The current transformers of a high-voltage breaker sit in an earthed metal can that is cast into epoxy, and the epoxy's outer skin is at line voltage, up to 185 kV on impulse. The can's upper end has to be closed: on one axis, it has an aluminium jacket 196 mm outside and 3 mm thick, and a liner of 85 mm bore and 91 mm outside that stops 2 mm short of the end, because the can must not form a closed turn round the cores. Before casting, the can is wrapped in semiconducting tape, which also covers this gap. The epoxy is 12 mm thick above and outside the can and 9.5 mm in its bore, a rubber pad of 148 to 186 mm diameter presses from within, and 900 cans are built a year.

This is a flat ring, 85 mm inside and 196 mm outside, flush with liner and jacket, but its edges matter most. Over its flat face the epoxy already bears 185 kV / 12 mm = 15 kV/mm on impulse, and a sharp edge would multiply that. So I round the outer edge with 8 mm and the inner one with 6 mm.

The radii set the thickness. At 10 mm, 2 mm of straight rim remain below the outer radius, where the jacket is welded on, and 4 mm below the inner one.

The ring is welded only to the jacket. Toward the liner its underside is plain and flat, so the 2 mm gap stays open, and the rubber pad finds an even seat. The edges at the gap can stay square, because the tape over them screens them and keeps the resin out, yet is far too resistive to close the turn.

Aluminium 5083 welds well to the jacket. The blank is cut by laser, and the mill then trues and rounds both edges, since a laser leaves them square and rough.

The part in CadQuery (millimetres):

```python
"""Screen lid. z = 0 is its outer face."""

import cadquery as cq

CT_D = 220
CT_BORE = 66
CT_COVER = 12
CT_BORE_COVER = 9.5
SCREEN_BORE, SCREEN_D = CT_BORE + 2 * CT_BORE_COVER, CT_D - 2 * CT_COVER
SCREEN_END = 10
SCREEN_ROUND = (6, 8)

bore, outside = SCREEN_BORE / 2, SCREEN_D / 2
lid = (
    cq.Workplane("XY")
    .circle(outside)
    .circle(bore)
    .extrude(SCREEN_END)
    .faces("<Z")
    .edges(cq.selectors.RadiusNthSelector(0))
    .fillet(SCREEN_ROUND[0])
    .faces("<Z")
    .edges(cq.selectors.RadiusNthSelector(-1))
    .fillet(SCREEN_ROUND[1])
)

result = lid
```
